A drone's whole supply passes from its battery socket to a circuit board through two 12 mm copper posts, 28 mm apart and tapped M6: 205 A in steady flight and 490 A for some seconds. Taking a post's end face as datum, the 2 mm board starts 0.3 mm above it and has a 12.2 mm hole; an M6 screw with a 14 mm conical spring washer pulls from the other side. Each joint needs a piece that carries current from post to board and takes the screw's force without squeezing the laminate, which would creep and let the joint go loose and hot. Vibration is constant, and 4,000 pieces are needed yearly.

A flanged bush keeps the two jobs apart. Its 12 mm neck goes through the board and stands on the post, so the screw clamps copper on copper. The neck is 0.3 + 2 = 2.3 mm long, which leaves the board free of the post.

The flange, 18 mm across and 2 mm thick, lies on the board and is soldered to it. It gives about 140 mm² of joint around the hole and a full seat for the 14 mm washer.

With a 6.6 mm bore for the screw, the neck's section is π/4 x (12² - 6.6²) = 79 mm². At the peak that is 490 / 79 = 6.2 A/mm², which copper carries easily for seconds.

It is turned from copper bar, since every face is round and the clamped ends must be flat and parallel. Tin plating helps the solder wet and keeps the contact face from tarnishing.

The part in FreeCAD (millimetres):

```python
"""Post bush. Soldered through the power board; from the face that lies on the socket's post."""

import FreeCAD as App
import Part
from FreeCAD import Vector

CLEAR = {3: 3.4, 4: 4.5, 5: 5.5, 6: 6.6}
POST_D = 12
POST_PROUD = 0.3
POST_FLANGE = (18, 2)
POWER_T = 2


def spun(profile):
    """A profile of (r, z) revolved about z."""
    points = [Vector(r, 0, z) for r, z in profile]
    face = Part.Face(Part.makePolygon(points + points[:1]))
    return face.revolve(Vector(0, 0, 0), Vector(0, 0, 1), 360)


(d, t), neck = POST_FLANGE, POST_PROUD + POWER_T

result = spun([(CLEAR[6] / 2, 0), (POST_D / 2, 0), (POST_D / 2, neck), (d / 2, neck), (d / 2, neck + t), (CLEAR[6] / 2, neck + t)])
Part.show(result)
```
